A round hatch lid is held by two hand-turned latches. This piece sits at the foot of a latch's stem and hooks under the hatch rim in a quarter turn.

Datum: hatch centre, z = 0 on the deck's ledge. The stem's axis is 80 mm out. Its end is a 5.7 mm square, and this piece's upper face lies at z = -9, held by a screw and washer. The rim's bore has 92 mm radius. Its underside is flat at z = -9 from 94.8 to 95.3 mm radius; inside that, a ramp rises 1.9 mm toward the bore. When open, the piece must lie within the bore.

A fixed lug, 60 degrees wide between 6.3 and 8.2 mm from the stem's axis, faces the hatch centre at this piece's level and should stop it at both ends. The latch goes in through a 27.4 mm hole in the lid.

Lid seal: 18 N a latch. Salt air. Quantity: 2,000 a year.

The rim's flat is 14.8 to 15.3 mm from the stem, so the arm reaches 17 mm and covers it. Turned a quarter, the piece's farthest point is its 8.7 mm disc, 88.7 mm from the hatch centre and clear of the 92 mm bore. From disc to tip it is about 24.5 mm long, and it passes the 27.4 mm hole.

All of this is a flat outline, so it is laser-cut from 2 mm stainless 316. Tumbling takes off the burr, so that it slides along the plastic ramp.

A 6 mm square hole drives it from the stem. The stop is part of the outline: a cut-out of 150 degrees round a 60 degree lug leaves exactly 90 degrees of travel.

The arm is 11 mm wide with R5 corners at its tip. With 18 N at 15 mm, the section through the square hole sees under 50 MPa, well within the steel's yield.

CAD program (OpenSCAD, mm):

```openscad
// Latch cam, drawn shut.
//
// The origin is on the stem's axis, 80 from the hatch centre, and y points away from that centre.
// z = 0 is the lower face, 11 below the deck's ledge; z is up.

$fn = 96;

STEM_SQUARE = 6;
CAM_T = 2;
CAM_REACH = 17;
CAM_W = 11;
CAM_R = 5;  // corners at the tip
HUB_R = 8.7;
STOP_ARC = 60;

function arc_points(r, start, arc, n = $fn) =
    [for (i = [0:n]) r * [cos(start + arc * i / n), sin(start + arc * i / n)]];

module sector(inner, outer, start, arc) {
    polygon(concat(
        arc_points(outer, start, arc),
        arc_points(inner, start + arc, -arc)
    ));
}

module arm() {
    hull() {
        translate([-CAM_W / 2, 0])
            square([CAM_W, CAM_REACH - CAM_R]);
        for (side = [-1, 1])
            translate([side * (CAM_W / 2 - CAM_R), CAM_REACH - CAM_R])
                circle(CAM_R);
    }
}

module cam() {
    linear_extrude(CAM_T)
        difference() {
            union() {
                circle(HUB_R);
                arm();
            }
            sector(6, 10, 180 - STOP_ARC / 2, 90 + STOP_ARC);
            square(STEM_SQUARE, center = true);
        }
}

cam();
```
